- Needed: 200,000 a year, two per quadcopter, one piece for left and right.
- Job: close the underside of a front arm over its leads, and help the arm resist twist.
- Datum: hinge axis; u runs along the arm, z = 0 is the beam's underside.
- The arm is a channel 11.8 mm wide inside. Its bottom line is at z 2.2 up to u 23, 0 from u 26 to 72, and -0.8 from u 86.
- Frames 1.0 mm thick stand on both walls at u 20, 32, 44, 56 and 68. They reach in to 4.5 mm from the centreline and end 1.4 mm above the bottom line.
- The arm offers a boss with a 1.3 mm pilot hole at u 32, ending at z 2.7, and a screw hole from above at u 85.8, its underside at z 4.7.
- A disc 18.85 mm across closes the motor's end, centred at u 100.
- At the root the arm turns on a ring of the hull, 13.6 mm across and centred on the hinge axis; the cover must end clear of it.
- Three 1.2 mm leads and a 0.7 mm coax lie between the frames.
- A sideways landing knock twists the arm with 130 N mm.

An open channel is weak in twist, so this cover has to carry shear between the arm's walls as well as hide the leads. Two screws alone would leave its long edges free to slide.

Ten forks therefore stand along the edges, one for each end of the five frames. Each is 6.4 mm long and 2.6 mm high, and its slot leaves 0.05 mm a side on the 1.0 mm frame. A flared mouth leads the frame in. Gripped this way, the cover closes the channel to a box.

The plate is moulded ABS, 1.1 mm thick and 11.5 mm wide, and follows the arm's stepped bottom line. It is symmetrical, so one piece fits both arms. Its motor end is hollowed to clear the disc.

At u 32 a screw goes up through a sunk cup. At u 85.8 a boss rises to meet the screw that comes down from the arm.

The model, in CadQuery:

```python
"""Front arm cover. The hinge axis is at x = y = 0, and x is u; the beam's underside, z = 0 in the brief, lies at z = 46.8 here."""

import math
import cadquery as cq

THIN = 1.1                      # walls of the arm and of this cover
SKIN = 1.0                      # the arm's frames
ROOT_R = 0.3
PILOT_D, CLEAR_D, HEAD_D = 1.3, 1.9, 3.5                    # the holes for 1.7 thread-forming screws
BOSS_D, CUP_D, GRIP = 3.8, 5.4, 1.2                         # boss round a pilot hole, cup round a sunk head, plastic under a head
FRONT = dict(length=100, width=14, eye=(49, 57), beam=(46.8, 58.6, 58.6), seat=(46, 54.2), heel=25, sag=(72, 86))
SEAT_D = 21.2
COVER_START, COVER_SCREWS, RIB_PITCH = 8.3, (32, -14.2), 12     # from the hinge, and back from the motor
ARM_RIBS = 4
FORK_L, FORK_T, FORK_H, FORK_PLAY, FORK_LEAD = 6.4, THIN, 2.6, 0.05, 0.3
FORK_V = FRONT["width"] / 2 - THIN - ROOT_R - FORK_T            # the inner face of forks and frames


def lean(height, draft=0.6):
    """How far a drafted wall leans in over that height."""
    return abs(height) * math.tan(math.radians(draft))


def boss(d, x, y, tip, root):
    """A boss or a pocket that is d across at its tip and grows toward its root."""
    way = math.copysign(1, root - tip)
    return cq.Solid.makeCone(d / 2, d / 2 + lean(root - tip), abs(root - tip), cq.Vector(x, y, tip), cq.Vector(0, 0, way))


def rod(d, x, y, z0, z1):
    return cq.Workplane("XY", origin=(x, y, z0)).circle(d / 2).extrude(z1 - z0)


def arm_keel(arm, rise=0):
    """All that lies under the arm's bottom line."""
    eye, beam, seat, heel = arm["eye"][0], arm["beam"][0], arm["seat"][0], arm["heel"]
    start, end = arm["sag"]
    far = arm["length"] + 40
    # the knees move along x too, so that the slopes rise square to themselves
    ramp = rise * math.tan(math.atan2(eye - beam, 3) / 2)
    sag = rise * math.tan(math.atan2(beam - seat, end - start) / 2)
    return (
        cq.Workplane("XZ")
        .polyline([
            (-30, -10), (far, -10), (far, seat + rise),
            (end + sag, seat + rise), (start + sag, beam + rise),
            (heel + 1 + ramp, beam + rise), (heel - 2 + ramp, eye + rise),
            (-30, eye + rise),
        ])
        .close()
        .extrude(40, both=True)
    )


def rib_places(arm):
    """u of each of the arm's frames, and the height of the cover's top under it."""
    places = [COVER_SCREWS[0] + k * RIB_PITCH for k in range(-1, ARM_RIBS)]
    return [(u, arm["eye" if u < arm["heel"] else "beam"][0] + THIN) for u in places]


def cover_fork():
    """Two prongs on the cover's edge, with a lead-in to the slot that takes a frame."""
    foot, neck = SKIN / 2 + FORK_PLAY, FORK_H - 2 * FORK_LEAD
    half = foot + lean(neck)
    mouth, top = half + 2 * FORK_LEAD, FORK_H + 2 * FORK_LEAD
    slot = (
        cq.Workplane("XZ")
        .polyline([(foot, 0), (half, neck), (mouth, top), (-mouth, top), (-half, neck), (-foot, 0)])
        .close()
        .extrude(FORK_T, both=True)
        .edges("|Y").edges("<Z").fillet(ROOT_R)
    )
    height = FORK_H + THIN / 2
    return (
        cq.Workplane("XY", origin=(0, 0, -THIN / 2))
        .rect(FORK_L, FORK_T)
        .workplane(offset=height)
        .rect(FORK_L - 2 * lean(height), FORK_T - 2 * lean(height))
        .loft(ruled=True)
        .cut(slot)
    )


arm = FRONT
half = arm["width"] / 2 - THIN - 0.15

# u of the cover's screw that goes in from below, and the height at which the bosses meet
root, low = COVER_SCREWS[0], arm["beam"][0] + 2.7
# the same for the one that goes in from above, on the step beside the motor
step, high = arm["length"] + COVER_SCREWS[1], arm["seat"][1] - 2.7

cover = (
    cq.Workplane("XY", origin=((arm["length"] + COVER_START) / 2, 0, 10))
    .rect(arm["length"] - COVER_START, 2 * half)
    .extrude(50)
    .edges("|Z").fillet(1)
    .intersect(arm_keel(arm, THIN))
    .union(cq.Workplane(obj=boss(CUP_D, root, 0, low, arm["beam"][0])))
    .union(cq.Workplane(obj=boss(BOSS_D, step, 0, high, arm["seat"][0])))
)

fork = cover_fork()
for u, z in rib_places(arm):
    for side in (1, -1):
        cover = cover.union(fork.translate((u, side * (FORK_V + FORK_T / 2), z)))

cover = cover.cut(arm_keel(arm)).cut(rod(SEAT_D - 2 * THIN + 0.1, arm["length"], 0, 10, 60))

# a pocket for a screw's head from its mouth to its seat, and the clearance hole
cover = (
    cover
    .cut(cq.Workplane(obj=boss(HEAD_D, root, 0, low - GRIP, low - 6)))
    .cut(rod(CLEAR_D, root, 0, low - GRIP, low + 1))
)

# a hole for a thread-forming screw, with a lead-in
lead_in = cq.Solid.makeCone(CLEAR_D / 2, PILOT_D / 2, 0.3, cq.Vector(step, 0, high), cq.Vector(0, 0, -1))
cover = (
    cover
    .cut(rod(PILOT_D, step, 0, high, arm["seat"][0] + 0.95))
    .cut(cq.Workplane(obj=lead_in))
)

result = cover
```
